A light drum's wall is made of strips that meet end to end. Something must join them from inside, out of sight.

- Wall strips: 1 mm thick, 159 mm inside radius, 92.5 mm high, with ends 0.6 mm apart.
- Free length: 34 mm each side of the seam before the nearest upright.
- Free height: from 18.5 to 91 mm above the wall's lower edge. Most seams get two joins within it. One seam runs down into the mouth, an opening in the wall; there the wall is free only from 54 mm up, and gets one join.
- Load: a 25 N knock on the wall, taken at worst as a straight pull across one join.
- Dry indoor use.
- Nine pieces a year.

The join has to follow the wall closely and add little bulk. I use 0.5 mm card, laser-cut and rolled to the wall's 159 mm inside radius, so it lies flat against both strips and glue holds it without a clamp fighting its spring.

It laps 30 mm onto each strip, inside the 34 mm available, and is 20 mm high, so two fit one above the other with room between, and one fits in the 37 mm above the mouth. At 25 N the card sees 25/(0.5 × 20) = 2.5 MPa, and the glue on one lap 25/(30 × 20) = 0.04 MPa. Both are low, so thicker card would only make rolling harder. The piece is symmetrical and fits every seam either way up.

The model, in CadQuery:

```python
"""Seam strap, rolled about the drum's axis. z = 0 is its own lower edge, not the wall's."""

import math
import cadquery as cq

WALL_CARD = 1
STRAP_CARD = 0.5
DRUM_R = 160
INSIDE_R = DRUM_R - WALL_CARD
STRAP_LAP = 30
STRAP_HEIGHT = 20


def ring_section(ends, outer, thickness):
    """The section of a sheet rolled between two bearings."""

    def at(r, bearing):
        angle = math.radians(bearing - 90)
        return (r * math.cos(angle), r * math.sin(angle))

    inner = outer - thickness
    middle = (ends[0] + ends[1]) / 2
    return (
        cq.Workplane("XY")
        .moveTo(*at(outer, ends[0]))
        .threePointArc(at(outer, middle), at(outer, ends[1]))
        .lineTo(*at(inner, ends[1]))
        .threePointArc(at(inner, middle), at(inner, ends[0]))
        .close()
    )


STRAP_ENDS = (-math.degrees(STRAP_LAP / INSIDE_R), math.degrees(STRAP_LAP / INSIDE_R))

result = ring_section(STRAP_ENDS, INSIDE_R, STRAP_CARD).extrude(STRAP_HEIGHT)
```
